The backbone of a robot's vacuum head. It also leads the vacuum to the cups. Datum: centre of the top face.

- Below: 22 cups, M6 threads 6 mm long, at x ±40, ±101, ±162, ±223, y ±70, and at y 0 except x ±40.
- Above: a 64 mm stem, four M6 on a 48 mm circle at 45°.
- Two ejectors draw at (±140, 0), through a lid and gasket on each half. M4 for the ejectors: (±140, ±27).
- M4 for the lids: x ±30 to ±230 in steps of 40, y ±59.5 and ±80.5; x ±110, ±190, ±230, y ±10.5; (±90.5, 0); (±172.5, ±35).
- Cover: 486 x 182 mm, corners R14; M4 posts at (±74, ±38).
- A 20 kg carton may hang 80 mm off centre, doubled for acceleration.
- As light as possible; 300 a year.

Hoses to 22 cups would be heavy and would leak, so the plate itself carries the vacuum. Channels 10 mm wide and 2 mm deep are milled in its top, one along each row of cups and one across to join them. Each half is a zone of its own, with the ejector over its middle channel. The lids close them.

The cups set the thickness. Under a 2 mm channel, 8 mm of plate leaves 6 mm, just the length of their thread. Strength follows: when all cups share the 392 N, those on the heavy side take 288 N at a mean of 118 mm from the stem's edge. That makes 34 N m, or about 50 N/mm² in a strip only as wide as the stem, 64 x 8 mm. 6061-T6 is ample for that, light, and quick to mill.

The outline is the cover's. All M4 holes are tapped right through, and the lid screws miss the channels by 3.5 mm, so the gasket has a land to seal on. The four stem holes are plain 6.6 mm.

The model, in build123d:

```python
"""Gripper plate."""

from types import SimpleNamespace as Sizes
from build123d import *

def both(value):
    return -value, value


CLEAR = {3: 3.4, 4: 4.5, 5: 5.5, 6: 6.6, 8: 9, 10: 11, 12: 13.5, 16: 16.5}
EDGE_BREAK = 0.3  # on the cut edges of large sheets, plates and tubes, where a hand meets them
GRIP = Sizes(length=486, width=182, corner=14, plate=8, drop=100, stem=64, stem_flange=22, stem_pcd=48, stem_bore=36,
             columns=(40, 101, 162, 223), row=70, channel=10, channel_depth=2, gasket=1, squeezed=0.8, lid=4,
             lid_corner=6, lid_margin=6.5, screw_line=10.5, screw_x=range(30, 231, 40),
             skirt=14, rim_gap=0.4, top=(190, 112), post_h=70, wall=2.5, cup_d=52, cup_h=47, cup_thread=6, post=(74, 38), port_x=140,
             opening=96, elbow_hole=22, lead_in=(66, 14), lead_hole=7, vents=(20, 61, 69), vent_w=6, vent_depth=34)
GRIP.cups = [(side * x, y) for side in (-1, 1) for x in GRIP.columns for y in (-GRIP.row, 0, GRIP.row) if y or x > GRIP.stem]
GRIP.lid_screws = [(x, y + aside) for y in (-GRIP.row, 0, GRIP.row) for aside in both(GRIP.screw_line) for x in GRIP.screw_x
                   if y or GRIP.columns[1] < x < GRIP.port_x or x > GRIP.columns[2]]
GRIP.lid_screws += [(GRIP.columns[1] - GRIP.screw_line, 0)] + [(GRIP.columns[2] + GRIP.screw_line, y) for y in both(GRIP.row / 2)]
GRIP.height = GRIP.squeezed + GRIP.lid + GRIP.post_h + GRIP.wall
EJECTOR = Sizes(size=(28, 70, 32), screw_pitch=54)
UNDER = (Align.CENTER, Align.CENTER, Align.MAX)
Z = Vector(0, 0, 1)


def at(point, out, x_dir=None):
    """A place whose z points out of the work."""
    return Plane(point, x_dir=x_dir, z_dir=out).location


def ring(pcd, count, z, out=Z, start=0):
    """Places on a bolt circle."""
    return [Rot(0, 0, start + 360 * k / count) * at((pcd / 2, 0, z), out) for k in range(count)]


def rounded(length, width, corner, plane=Plane.XY):
    with BuildSketch(plane) as sketch:
        RectangleRounded(length, width, corner)
    return sketch.sketch


def cut_edges(sheet, t):
    """The edges of a sheet's outline, slots and windows on both faces, each with the normal of a face beside it."""
    normals = {}
    for face in sheet.faces():
        for edge in face.edges().filter_by(lambda e: not e.is_closed):
            normals.setdefault(edge, []).append(face.normal_at(edge @ 0.5))
    return {edge: pair[0] for edge, pair in normals.items() if len(pair) == 2 and pair[0].get_angle(pair[1]) > 60 and abs(edge.length - t) > 0.01}


def break_edges(sheet, t, size, free=lambda middle: True):
    """Chamfers a sheet's cut edges. free tells by an edge's middle whether it lies clear of the welds."""
    if size:
        chamfer([edge for edge in cut_edges(sheet, t) if free(edge @ 0.5)], size)


def holes(places, d, depth):
    with Locations(*places):
        Cylinder(d / 2, depth, align=UNDER, mode=Mode.SUBTRACT)


def vacuum_channels(zones=(-1, 1)):
    """Centre lines of each zone's channels: one along each row of cups, and one across."""
    lines = [((GRIP.columns[0 if y else 1], y), (GRIP.columns[-1], y)) for y in (-GRIP.row, 0, GRIP.row)]
    lines.append(((GRIP.columns[2], -GRIP.row), (GRIP.columns[2], GRIP.row)))
    return [((side * a[0], a[1]), (side * b[0], b[1])) for side in zones for a, b in lines]


def channel_sketch(zones=(-1, 1)):
    with BuildSketch() as sketch:
        for start, end in vacuum_channels(zones):
            SlotCenterPoint((Vector(start) + Vector(end)) / 2, end, GRIP.channel)
    return sketch.sketch


def lid_fixings(z, zones=(-1, 1)):
    """Lid screws, cover posts and ejector screws: all go through lid and gasket into the plate."""
    kinds = GRIP.lid_screws, [(GRIP.post[0], y) for y in both(GRIP.post[1])], [(GRIP.port_x, y) for y in both(EJECTOR.screw_pitch / 2)]
    return [[Pos(side * x, y, z) for side in zones for x, y in points] for points in kinds]


with BuildPart() as plate:
    extrude(rounded(GRIP.length, GRIP.width, GRIP.corner), -GRIP.plate)
    break_edges(plate, GRIP.plate, EDGE_BREAK)
    extrude(channel_sketch(), -GRIP.channel_depth, mode=Mode.SUBTRACT)
    holes([Pos(x, y) for x, y in GRIP.cups], GRIP.cup_thread, GRIP.plate)
    holes(sum(lid_fixings(0), []), 4, GRIP.plate)
    holes(ring(GRIP.stem_pcd, 4, 0, Z, 45), CLEAR[6], GRIP.plate)

result = plate.part
```
